The rotor of a hammer mill must stay centred between its screens, but the feet of its bearing housings have slotted bolt holes. Once the rotor is aligned, a stop at each end of each foot shall keep that position, also when a housing is taken off and put back. Four per mill, 80 a year.

The foot's end is 120 mm wide with corners rounded to 12 mm, and 50 mm high. It stands on 0 to 4 mm of shims on a milled steel shelf. The shelf has two M10 threads for each stop, 60 mm apart and 10 mm outside the foot's end. A sheet hood comes down 22 mm from the foot.

Two M24 bolts clamp the housing. Should they slip while a hammer is missing, 13.7 kN pushes sideways on one stop.

The block is bright flat bar, 25 mm wide and 20 mm high. It already has flat, square faces, and the shop only saws it to length and drills it, which is how the program draws it. The side toward the foot is milled to fit when the mill is put together. Between foot and hood there are 22 mm, and the holes lie 10 mm from the side toward the hood, which leaves 2 mm there. S235 is enough.

At 100 mm the block covers the whole flat of the foot's end, which is 120 - 2 x 12 = 96 mm. Even on 4 mm of shims the foot meets it over 16 mm of height, so the worst push gives 13,700 / (96 x 16) = 9 MPa. The two M10 screws would see 13,700 / (2 x 58) = 118 MPa in shear, and only if the M24 bolts had let go.

The holes are 11 mm. That lets the block move by half a millimetre, so it can be pushed up against the foot before its screws are tightened. It can't make up for more. The foot is cast, and its slots are there to let it shift, so once the rotor is aligned its end can lie a millimetre or two off its drawn place. A block of 20 mm bar would then leave a gap at one end of the foot, and at the other its screws would miss their threads. That is why the bar is 25 mm wide. After the rotor is aligned, the side toward the foot is milled until the width is 10 mm more than the distance from the middle of the threads to the foot, which leaves 20 mm where the foot ends as drawn. That serves a foot that ends up to 5 mm further in or 2 mm further out, where it would meet the screws' heads.

The shims under the foot are 408 mm long. The M24 bolts hold them, so they don't shift with the foot, and under one that ends 5 mm further in they would stand out by 4 mm and keep the block off it. Their designer is asked to shorten them to 396 mm.

The block is blackened, because a coat of paint would wear off between block and foot and leave play. Milling takes the blackening off the side toward the foot, so that side is oiled before the block is screwed on.

CAD program (OpenSCAD, mm):

```openscad
// Locating block. One at each end of a bearing's foot keeps the rotor centred in the screens.

$fn = 96;

locating_block = [100, 25, 20];  // as sawn; the foot's side (+y) is milled to fit once the rotor is aligned
block_screw_x = 30;
block_screw_y = 10;  // from the side toward the hood
clear_10 = 11;  // clearance hole
eps = 0.01;

difference() {
    translate([-locating_block.x / 2, -block_screw_y, 0])
        cube(locating_block);
    for (x = [-block_screw_x, block_screw_x])
        translate([x, 0, -eps])
            cylinder(d = clear_10, h = locating_block.z + 2 * eps);
}
```
